Hold a pallet guide off the steel floor beam beside it. The guide is an upright steel bar, 63.5 mm high and 9.5 mm thick, centred 108 mm above the floor. The beam's side is flat there, from well below the guide to well above it, and lies 262.5 mm from the guide's back. Two of these pieces stand 420 mm apart along the guide, square to both faces.

When a truck brings in a full pallet askew, 730 kg slides sideways against the guide with up to 2.1 kN. It also drags the guide lengthwise with about 0.65 kN. Assume that one piece may have to take all of it. The floor gets wet, and trucks knock things. We build 15 machines a year, so 30 pieces.

Both neighbours are steel and never need to come apart, so this is a plain length of S235 flat bar, sawn square to 262.5 mm, welded at both ends and painted.

The bar is 50.8 × 19 mm and stands on edge. At 50.8 mm high it leaves 6 mm of the guide's back above and below it, which is room for a fillet weld.

The sideways push only compresses it: 2.1 kN on 968 mm² is about 2 N/mm². The lengthwise drag decides the thickness. If one stay takes all of it as a cantilever, 0.65 kN × 262.5 mm gives 0.17 kN m. Over 3.07 cm³ that is 55 N/mm², well inside what S235 bears. No holes or bends are needed.

CAD program (build123d, mm):

```python
"""Long stay, drawn on end: z runs from the floor beam to the guide, and x is up once it is in place."""

from build123d import *

STANDING = (Align.CENTER, Align.CENTER, Align.MIN)
TUBE_W = 107.95
FRAME_SPAN = 3056
MAST_X = 2225
PALLET_W = 1000
FILM_T = 1
PALLET_GUIDE_T = 9.525
PALLET_PLAY = 4
STAY_W = 50.8
STAY_T = 19.05
PALLET_GUIDE_X = PALLET_W / 2 + FILM_T + PALLET_PLAY + PALLET_GUIDE_T / 2
STAY_START = PALLET_GUIDE_X + PALLET_GUIDE_T / 2
length = FRAME_SPAN - MAST_X - TUBE_W / 2 - STAY_START

with BuildPart() as stay:
    Box(STAY_W, STAY_T, length, align=STANDING)

result = stay.part
```
